- Job: lower half of a vacuum gauge head's case. It carries a circuit board and grips the gauge tube and the cable.
- Datum: tube axis, at the seam; y runs back from the case front, x to the right.
- Tube: 16 mm, from the front to y 62. Groove 14 mm across and 1.6 wide at y 9.5. Keyway underneath 5.3 wide, y 19 to 36, floor 5.9 below the axis.
- Board: 34 wide, underside 5.6 below the axis, y 20.8 to 72, with a notch 15 wide for the tube from its front edge to y 63; 2.7 mm holes at x ±12.5, y 57.
- Upper shell: 40 x 85 at the seam, with a 0.95 skirt 1.7 deep; for 20 at the rear centre its wall is full instead. Screws 2.5 mm at (11.3, 9.5) and (-7, 75.5) reach 9.8 below the seam. Its own cradles, jaws and five fins face this part's, the fins in a like keyway on top of the tube.
- Cable: 6 mm, on the axis, jacket from y 70 backwards. Its bush has an 8.4 neck in the rear wall.
- Loads on the case: 100 N lean, 3 N m twist, 90 N cable pull.
- 4,000 a year, indoors, 0 to 40 °C.

Tube and cable have their axis on the seam and the board lies below it, so all three go in from above. That suits ABS moulded in a two-plate tool without slides, with 2.3 mm walls and ribs of 1.5.

Three ribs cradle the tube, 0.08 under its size, so that the screws clamp it. The front rib stands in the groove and takes the cable's pull; five fins in the keyway, with 0.2 of play, share the twist with the upper shell's five. The two rear cradles stop 5.6 below the axis and so carry the board as well, while 2.3 mm pegs locate it.

Three jaws, 3 apart, press 2.3 below the axis into the 6 mm jacket. Pilot holes 10.8 deep leave 1.0 below the screw tips. A tongue 1.5 high, with 0.2 of play inside the skirt, lines up the seam. It is left out at the rear centre, where the upper shell's wall is full.

The model, in CadQuery:

```python
"""Lower shell."""

from math import cos, radians, sin, tan
import cadquery as cq

NECK_D = 16
GROOVE_D = 14
KEYWAY_W = 5.3
KEYWAY_Y = 27.5
KEYWAY_FLOOR = 5.9
CASE_W, CASE_L, SHELL_H, SIDE_DRAFT, CORNER_R = 40, 85, 12.5, 4, 0.4
FLUTE_W, FLUTE_DEPTH, FLUTE_START = 2, 0.5, 2.6
END_FLUTES, END_PITCH, SIDE_FLUTES, SIDE_PITCH = 6, 7, 11, 7.2
SCREWS = [(11.3, 9.5), (-7, 75.5)]
WALL, RIB_T, ROOT_R, DRAFT, PLAY = 2.3, 1.5, 0.5, 0.6, 0.2
FLOOR = WALL - SHELL_H
SKIRT_T, TONGUE_H, TONGUE_DRAFT = 0.95, 1.5, 2
GATE_LAND = 20  # over this width the upper shell's rear wall is full, so the tongue is left out
BOSS_D = 5.6
PILOT_D = 1.9
PILOT_H = 10.8
FRONT_RIB_Y = SCREWS[0][1]
CRADLE_GRIP = 0.08  # the three cradles are this much under the tube, so that the screws clamp the case on it
KEYS, KEY_PITCH, KEY_LEAD = 5, 3, 0.3  # fins of each shell that stand in a keyway
KEY_RIB_Y, BOARD_RIB_Y = KEYWAY_Y + KEY_PITCH * (KEYS - 1) / 2, 57
PEG_D = 2.4
PEGS = [(-12.5, BOARD_RIB_Y), (12.5, BOARD_RIB_Y)]
BOARD_W = 34
BOARD_T = 1.6
BOARD_Z = -5.6
BOARD_TOP = BOARD_Z + BOARD_T
LEAD_D = 6
JAWS, JAW_PITCH, JAW_FLAT, JAW_GAP, GRIP_W = 3, 3, 3.4, 4.6, 11  # each pair of jaws takes 22% off the lead's section; together they hold 140 N
JAWS_Y = 76.5  # close to the bush, which leaves the cable's cores room to turn behind the tube
BUSH_NECK_D = 8.4


def case_form(inset, depth):
    """The case's outline less an inset, drafted down from the seam."""
    foot = inset + depth * tan(radians(SIDE_DRAFT))
    return (
        cq.Workplane(cq.Plane((0, CASE_L / 2, 0), (1, 0, 0), (0, 0, -1)))
        .rect(CASE_W - 2 * inset, CASE_L - 2 * inset)
        .workplane(offset=depth)
        .rect(CASE_W - 2 * foot, CASE_L - 2 * foot)
        .loft()
    )


def shell_outside():
    """One half of the case, solid, with its grip flutes."""
    flare = SHELL_H * tan(radians(DRAFT))
    body = (
        case_form(0, SHELL_H)
        .edges()
        .filter(lambda edge: edge.BoundingBox().zlen > SHELL_H / 2)
        .fillet(CORNER_R)
    )
    flute = cq.Sketch().polygon([
        (FLUTE_W / 2, -FLUTE_START),
        (-FLUTE_W / 2, -FLUTE_START),
        (-FLUTE_W / 2 - flare, -SHELL_H - 1),
        (FLUTE_W / 2 + flare, -SHELL_H - 1),
        (FLUTE_W / 2, -FLUTE_START),
    ])
    outward = (0, -cos(radians(SIDE_DRAFT)), -sin(radians(SIDE_DRAFT)))
    for turn, reach, count, pitch in ((0, CASE_L, END_FLUTES, END_PITCH), (90, CASE_W, SIDE_FLUTES, SIDE_PITCH)):
        flutes = (
            cq.Workplane(cq.Plane((0, -reach / 2, 0), (1, 0, 0), outward))
            .rarray(pitch, 1, count, 1)
            .placeSketch(flute)
            .extrude(-FLUTE_DEPTH)
        )
        for half_turn in (0, 180):
            body = body.cut(flutes.rotate((0, 0, 0), (0, 0, 1), turn + half_turn).translate((0, CASE_L / 2, 0)))
    return body


def seat(d, y, length):
    """A half-round seat on the axis that opens upward."""
    return (
        cq.Workplane("XZ", origin=(0, y, 0))
        .moveTo(-d / 2, 0)
        .threePointArc((0, -d / 2), (d / 2, 0))
        .lineTo(d / 2 + 0.2, d / 2)
        .lineTo(-d / 2 - 0.2, d / 2)
        .close()
        .extrude(length / 2, both=True)
    )


def rib(y, top, seat_d=0):
    """A cross rib from the floor up to top: tied to both walls, and clear of the tongue at the seam."""
    plane = cq.Workplane("XY", origin=(0, y, FLOOR))
    tie_top = min(top, -TONGUE_H - 1.5 * PLAY)
    tie = plane.rect(CASE_W - 1.5 * WALL, RIB_T).extrude(tie_top - FLOOR, taper=DRAFT)
    web = tie.union(
        cq.Workplane("XY", origin=(0, y, FLOOR)).rect(BOARD_W, RIB_T).extrude(top - FLOOR, taper=DRAFT)
    )
    if seat_d:
        web = web.cut(seat(seat_d, y, 2 * RIB_T))
    return web


def lead_grip():
    """A row of jaws between two cheeks, on a cross rib; the jacket swells into the pockets between them."""
    length, mouth = (JAWS - 1) * JAW_PITCH + RIB_T, (LEAD_D + PLAY) / 2
    flare = -FLOOR * tan(radians(DRAFT))
    # the pockets widen upward
    pockets = (
        cq.Workplane("XY", origin=(0, JAWS_Y, 0))
        .rarray(1, JAW_PITCH, 1, JAWS - 1)
        .rect(GRIP_W - 2 * RIB_T + 2 * flare, JAW_PITCH - RIB_T + 2 * flare)
        .extrude(-FLOOR, taper=DRAFT)
        .mirror("XY")
    )
    throat = (
        cq.Workplane("XZ", origin=(0, JAWS_Y, 0))
        .polyline([(-mouth, 0), (-JAW_FLAT / 2, -JAW_GAP / 2), (JAW_FLAT / 2, -JAW_GAP / 2), (mouth, 0)])
        .close()
        .extrude(length, both=True)
    )
    return (
        cq.Workplane("XY", origin=(0, JAWS_Y, FLOOR))
        .rect(GRIP_W, length)
        .extrude(-FLOOR, taper=DRAFT)
        .cut(pockets)
        .union(rib(JAWS_Y, 0))
        .cut(throat)
    )


def posts(places, d, bottom, top):
    return (
        cq.Workplane("XY", origin=(0, 0, bottom))
        .pushPoints(places)
        .circle(d / 2)
        .extrude(top - bottom, taper=DRAFT)
    )


def cores(places, d, bottom, top):
    """Drafted holes that are d across at the bottom and widen upward."""
    pin = cq.Solid.makeCone(d / 2, d / 2 + (top - bottom) * tan(radians(DRAFT)), top - bottom)
    return (
        cq.Workplane("XY", origin=(0, 0, bottom))
        .pushPoints(places)
        .eachpoint(lambda loc: pin.moved(loc))
    )


def keys():
    return (
        cq.Workplane("XY", origin=(0, KEYWAY_Y, FLOOR))
        .rarray(1, KEY_PITCH, 1, KEYS)
        .rect(KEYWAY_W - PLAY, RIB_T)
        .extrude(-FLOOR - KEYWAY_FLOOR - PLAY, taper=DRAFT)
        .faces(">Z")
        .edges("|Y")
        .chamfer(KEY_LEAD)
    )


def half_shell(*others):
    """A hollow half with the front cradle, the keys, the grip for the lead, and its own ribs and bosses"""
    fittings = rib(FRONT_RIB_Y, 0, GROOVE_D - CRADLE_GRIP)
    for fitting in (lead_grip(), *others, keys()):
        fittings = fittings.union(fitting)

    room = case_form(WALL, -FLOOR).cut(fittings)
    at_floor = room.edges("<Z").vals()
    at_walls = [
        edge for edge in room.edges().vals()
        if abs(edge.Center().x) > BOARD_W / 2 and edge.BoundingBox().zlen > SHELL_H / 2
    ]
    room = room.newObject(at_floor + at_walls).fillet(ROOT_R)
    return shell_outside().cut(room).union(fittings)


def end_seats():
    return [seat(NECK_D + PLAY, WALL / 2, 2.5 * WALL), seat(BUSH_NECK_D - PLAY, CASE_L - WALL / 2, 2.5 * WALL)]


shell = half_shell(
    *[rib(y, BOARD_Z, NECK_D - CRADLE_GRIP) for y in (KEY_RIB_Y, BOARD_RIB_Y)],  # cradles, which also carry the board
    posts(SCREWS, BOSS_D, FLOOR, 0),
    posts(PEGS, PEG_D, FLOOR, BOARD_TOP),
)

# tongue
tongue = (
    cq.Sketch()
    .rect(CASE_W - 2 * (SKIRT_T + PLAY), CASE_L - 2 * (SKIRT_T + PLAY))
    .rect(CASE_W - 2 * WALL, CASE_L - 2 * WALL, mode="s")
    .push([(0, CASE_L / 2)])
    .rect(GATE_LAND + 2 * PLAY, 3 * WALL, mode="s")
    .reset()
)
shell = shell.union(
    cq.Workplane("XY", origin=(0, CASE_L / 2, 0)).placeSketch(tongue).extrude(TONGUE_H, taper=TONGUE_DRAFT)
)

for tool in (cores(SCREWS, PILOT_D, -PILOT_H, 0), *end_seats()):
    shell = shell.cut(tool)

result = shell
```
